- Outer shell of the elevator on a small unmanned aeroplane, left and right of a central fitting.
- Datum: the hinge axis; y runs outward from the aeroplane's centre.
- Each side is covered from y 9 to 339.5. Fittings at both ends reach 12 mm into the shell and are made to suit its inside.
- The tailplane ahead ends 4 mm before the axis, where it is 11.2 to 11.7 mm thick. Its skins are 1 mm thick. Its rear web stands 9 mm before the axis. The foot of the elevator's middle bearing is bonded to that web and reaches to 5.85 mm before the axis, from 11.25 mm left of the aeroplane's centre to 18.75 mm right of it.
- The trailing edge lies 46 mm behind the axis along the whole span.
- The elevator swings ±15°. Air load: about 0.2 N·m about the hinge for both sides together.
- Sun and rain. 120 aeroplanes a year.

One shape can serve for top and bottom, left and right, because hinge line and trailing edge are parallel. Each shell is therefore split at its middle plane into two equal halves, and a single mould makes all four pieces of an aeroplane.

The section has a round nose of 5.2 mm radius about the hinge, then a flat face to the trailing edge. Being round about the axis, the nose keeps its gap as the elevator swings: 3.8 mm from the tailplane's web, about 0.9 mm or more from the edges of its skins, and 0.65 mm from the foot of the middle bearing. At 10.4 mm thick it stays just within the tailplane's surfaces.

The half is thermoformed from PC-ABS with a 1 mm wall, open at both ends for the fittings, and painted. It is 330.5 mm long. Its edges stop 0.08 mm short of the middle plane, to leave room for the bond. Along the trailing edge this cut meets the wall at a slant of 6.5°: over the last 9 mm the wall thins from 1 mm to nothing, and it ends 45.3 mm behind the axis, 0.7 mm short of the brief's line. To bring it there, the flat faces must be drawn to meet 46.7 mm behind the axis instead of 46. Forming leaves the sheet at its full thickness there, so this land is sanded flat before bonding.

The part in FreeCAD (millimetres):

```python
"""Elevator skin."""

import math
import FreeCAD as App
import Part
from FreeCAD import Vector

BUTT = 0.08  # each of two skins that are bonded edge to edge stops so far short of the joint
FLAP_WALL = 1
FLAP_FLANGE = 4.5
FLAP_FLOAT = 1
TAIL_ROOT = (0, -107, 215, 12)
TAIL_TIP = (345, -42, 150, 8.5)
ELEVATOR_X = 62
ELEVATOR_R = 5.2
ELEVATOR_Y = 9


def flap_section(y, radius, chord, inset=0):
    """Aileron or elevator: a round nose about the hinge and a flat face, from the joint up.

    Gives the front end, a point on the nose, the end of the nose and the tail.
    """
    wedge, r = math.asin(radius / chord), radius - inset
    front = Vector(-math.sqrt(r**2 - BUTT**2), y, BUTT)
    middle = Vector(-r * math.sqrt(0.5), y, r * math.sqrt(0.5))
    nose = Vector(r * math.sin(wedge), y, r * math.cos(wedge))
    tail = Vector((r - BUTT * math.cos(wedge)) / math.sin(wedge), y, BUTT)
    return front, middle, nose, tail


ELEVATOR_CHORD = TAIL_ROOT[1] + TAIL_ROOT[2] - ELEVATOR_X
ELEVATOR_SKIN = (ELEVATOR_Y, TAIL_TIP[0] - FLAP_FLOAT - FLAP_FLANGE)


def flap_skin(radius, chord, y0, y1):
    front, middle, nose, tail = flap_section(y0, radius, chord)
    front_in, middle_in, nose_in, tail_in = flap_section(y0, radius, chord, FLAP_WALL)
    edges = [
        Part.Arc(front, middle, nose).toShape(),
        Part.LineSegment(nose, tail).toShape(),
        Part.LineSegment(tail, tail_in).toShape(),
        Part.LineSegment(tail_in, nose_in).toShape(),
        Part.Arc(nose_in, middle_in, front_in).toShape(),
        Part.LineSegment(front_in, front).toShape(),
    ]
    return Part.Face(Part.Wire(edges)).extrude(Vector(0, y1 - y0, 0))


result = flap_skin(ELEVATOR_R, ELEVATOR_CHORD, *ELEVATOR_SKIN)
Part.show(result)
```
